At the end of each drone arm, one part must hold the motor, house its speed controller and grip the arm. Origin: motor axis meets arm axis; x outward, z up.

- Arm: carbon tube, 30 mm outside, arriving from −x and ending at x −60, with a 3.1 mm hole in its top at x −87. The motor must stay upright on it, and the tube must be removable.
- Motor: 108 mm across, spigot 97.9 mm reaching down to z 5.5, flange at z 7.1. Four M4 × 25 screws from below at radius 40, on the diagonals.
- Controller: a board in cross form, 84 × 42 and 42 × 80 mm, underside at z −10. M3 screws on 47 × 23 mm. It sheds heat through a soft 1.2 mm pad.
- Three leads arrive from the arm in a 12 mm bush at z −3.
- A lamp window, 14.8 mm wide, faces +x below z −3.

Loads: 80 N up and 3 N m about the motor axis. Rain gets in and must get out. 800 a year.

Heat and load both ask for metal, so the pod is milled from 6061, and its whole body cools the controller. A 57 × 33 mm plateau stands 1 mm below the board and squeezes the pad by a sixth. Four small bosses carry the board at its screws.

The cup is 102 mm outside and 96 inside, with a 2 mm floor. Four lobes reach inward to take the motor screws, whose heads are sunk into the underside. A 98 mm recess at the rim centres the motor.

The arm socket is 46 mm long. At its mouth the thrust makes 80 × 0.106 = 8.5 N m. A keel under the socket is slit 3 mm wide and drawn shut by two M3 screws, so the tube comes out again. A third screw, on top, enters a hole in the tube and keeps the motor upright.

A 6 mm hole in the floor near the arm drains water. Across a 2.5 mm hole, surface tension could bear 4 × 0.072 / 0.0025 = 115 Pa, or 12 mm of water, and the board lies only 2.5 mm above the floor. Across 6 mm it bears 48 Pa, or 5 mm. The water in the 2 mm floor takes 2 mm of that, and the drop hanging under it weighs as much as 2 mm more, so at most 1 mm stays on the floor, clear of the board.

The part in CadQuery (millimetres):

```python
"""Pod."""

import math
import cadquery as cq

CLEAR3, CLEAR4 = 3.4, 4.5  # clearance holes
GRIP = 0.05
ARM_ANGLES = (45, 135, 225, 315)
ARM_D = 30
POD_D, POD_BOTTOM, POD_TOP, KEEL_FLAT = 102, -14.5, 7, -17.5
POD_BORE, POD_FLOOR, PILOT_D, PILOT_Z = 96, -12.5, 98, 5.5
NECK_X, NECK_W, NECK_BLEND, SOCKET_X, SOCKET_D = -56, 35, 10, -106, 34.5
SOCKET_FLOOR, LEAD_HOLE_D, LEAD_HOLE_Z = -60, 12, -3
KEEL_W, KEEL_Z, KEEL_END, KEEL_BLEND, SLIT, SLIT_END = 16, -28, -81, 6, 3, -72
PINCH_X, PINCH_Z = (-100, -87), -23.5
LOCATE_X, LOCATE_SEAT, LOCATE_SPOT = -87, SOCKET_D / 2 - 0.4, 6.5  # the screw on top enters a hole in the tube
LINE_X, LINE_Z, LINE_W, LINE_DEPTH, LINE_SWEEP = (-78, -58), 0.5, 0.6, 0.4, (5, 30)  # an ornamental groove along each side of the socket, turning down at the end nearer the arm
WEEP_X, WEEP_D = -44, 6  # drains the pod; across 2.5, surface tension would hold water up to the board
MOUNT_R, LOBE_D, MOUNT_SEAT, MOUNT_BORE = 40, 10, -10, 8  # four M4 into the motor
PLATEAU = (57, 33)
PLATEAU_Z = -11
PAD_GAP = 1
ESC_BOSS_D = 6.5
ESC_HOLES = (47, 23)
LAMP_W, LAMP_X, LAMP_TOP = 15, 45, -3
VENT_CUTTER = 16


def polar(r, degrees):
    return r * math.cos(math.radians(degrees)), r * math.sin(math.radians(degrees))


def at(z):
    return cq.Workplane("XY", origin=(0, 0, z))


def across(x):
    """Seen from the arm: y across, z up."""
    return cq.Workplane("YZ", origin=(x, 0, 0))


def on_circle(a, b, r):
    return abs(math.hypot(a, b) - r) < 1e-3


MOUNTS = [polar(MOUNT_R, a) for a in ARM_ANGLES]


def pod_body():
    height = POD_TOP - POD_BOTTOM
    neck = at(POD_BOTTOM).center(NECK_X / 2, 0).rect(-NECK_X, NECK_W).extrude(height)
    return (
        at(POD_BOTTOM).circle(POD_D / 2).extrude(height)
        .union(neck)
        .edges("|Z")
        .filter(lambda e: on_circle(e.Center().x, e.Center().y, POD_D / 2) and e.Center().x < 0 and abs(e.Center().y) > 1)
        .fillet(NECK_BLEND)
    )


def pod_room():
    height = POD_TOP - POD_FLOOR
    lobes = at(POD_FLOOR).polarArray(MOUNT_R + LOBE_D, 45, 360, 4).slot2D(3 * LOBE_D, LOBE_D).extrude(height)
    return (
        at(POD_FLOOR).circle(POD_BORE / 2).extrude(height)
        .cut(lobes)
        .edges("|Z")
        .filter(lambda e: on_circle(e.Center().x, e.Center().y, POD_BORE / 2) and abs(e.Center().y) > 1)
        .fillet(4)
    )


def socket():
    length = NECK_X - SOCKET_X
    keel = across(SOCKET_X).center(0, KEEL_Z / 2).rect(KEEL_W, -KEEL_Z).extrude(length)
    return (
        across(SOCKET_X).circle(SOCKET_D / 2).extrude(length)
        .union(keel)
        .edges("|X")
        .filter(lambda e: on_circle(e.Center().y, e.Center().z, SOCKET_D / 2) and e.Center().z < -1)
        .fillet(KEEL_BLEND)
        .edges("|X and <Z")
        .fillet(1)
    )


LINE_R = SOCKET_D / 2 - LINE_DEPTH + VENT_CUTTER / 2


def seam_along():
    """Seen from above, as a disc cutter leaves it."""
    x = sum(LINE_X) / 2 + 1.5
    return (
        at(LINE_Z - LINE_W / 2)
        .pushPoints([(x, -LINE_R), (x, LINE_R)])
        .slot2D(LINE_X[1] - LINE_X[0] - 3 + VENT_CUTTER, VENT_CUTTER)
        .extrude(LINE_W)
    )


def seam_down():
    """Seen from the arm, on the +y side."""
    first, last = LINE_SWEEP
    middle = (first + last) / 2
    inner, outer = LINE_R - VENT_CUTTER / 2, LINE_R + VENT_CUTTER / 2

    def cap(angle, heading):
        (y, z), (dy, dz) = polar(LINE_R, angle), polar(VENT_CUTTER / 2, heading)
        return y + dy, z + dz

    return (
        across(LINE_X[0])
        .moveTo(*polar(inner, -last))
        .threePointArc(polar(inner, -middle), polar(inner, -first))
        .threePointArc(cap(-first, 90 - first), polar(outer, -first))
        .threePointArc(polar(outer, -middle), polar(outer, -last))
        .threePointArc(cap(-last, -90 - last), polar(inner, -last))
        .close()
        .extrude(-LINE_W)
    )


pod = (
    pod_body()
    .union(socket())
    .cut(at(KEEL_FLAT).center(KEEL_END / 2, 0).rect(-KEEL_END, NECK_W).extrude(-NECK_W))
    .cut(pod_room())
    .cut(at(PILOT_Z).circle(PILOT_D / 2).extrude(POD_TOP))
)

pod = (
    pod
    .union(at(POD_FLOOR).rect(*PLATEAU).extrude(PLATEAU_Z - POD_FLOOR).edges("|Z").fillet(4))
    .union(at(PLATEAU_Z).rarray(*ESC_HOLES, 2, 2).circle(ESC_BOSS_D / 2).extrude(PAD_GAP))
    .cut(at(POD_BOTTOM).rarray(*ESC_HOLES, 2, 2).circle(1.5).extrude(-POD_BOTTOM))
    .cut(at(POD_BOTTOM).pushPoints(MOUNTS).circle(CLEAR4 / 2).extrude(POD_TOP - POD_BOTTOM))
    .cut(at(POD_BOTTOM).pushPoints(MOUNTS).circle(MOUNT_BORE / 2).extrude(MOUNT_SEAT - POD_BOTTOM))
    .cut(at(POD_BOTTOM).center(WEEP_X, 0).circle(WEEP_D / 2).extrude(POD_FLOOR - POD_BOTTOM))
)

lamp_notch = (
    at(POD_BOTTOM)
    .center(LAMP_X + LAMP_W / 2, 0)
    .rect(LAMP_W, LAMP_W)
    .extrude(LAMP_TOP - POD_BOTTOM)
    .edges("|Z")
    .fillet(3)
)
pod = pod.cut(lamp_notch)

bore_r = (ARM_D + GRIP) / 2
arm_bore = (
    cq.Workplane("XY")
    .polyline([
        (SOCKET_X, 0),
        (SOCKET_X, bore_r + 0.5),
        (SOCKET_X + 0.5, bore_r),
        (SOCKET_FLOOR, bore_r),
        (SOCKET_FLOOR, 0),
    ])
    .close()
    .revolve(360, (0, 0), (1, 0))
)
slit = (
    at(KEEL_Z)
    .center((SOCKET_X + SLIT_END) / 2, 0)
    .slot2D(SLIT_END - SOCKET_X + SLIT, SLIT)
    .extrude(-KEEL_Z - ARM_D / 2 + 1)
)
pinch = cq.Workplane("XZ").pushPoints([(x, PINCH_Z) for x in PINCH_X])
locate = at(LOCATE_SEAT).center(LOCATE_X, 0)

pod = (
    pod
    .cut(arm_bore)
    .cut(across(SOCKET_FLOOR).center(0, LEAD_HOLE_Z).circle(LEAD_HOLE_D / 2).extrude(16))
    .cut(slit)
    .cut(pinch.circle(1.5).extrude(-KEEL_W))
    .cut(pinch.circle(CLEAR3 / 2).extrude(KEEL_W, combine=False))
    .cut(locate.circle(LOCATE_SPOT / 2).extrude(1))
    .cut(locate.circle(1.5).extrude(-LOCATE_SEAT, combine=False))
    .cut(seam_along())
    .cut(seam_down())
    .cut(seam_down().mirror("XZ"))
)

result = pod
```
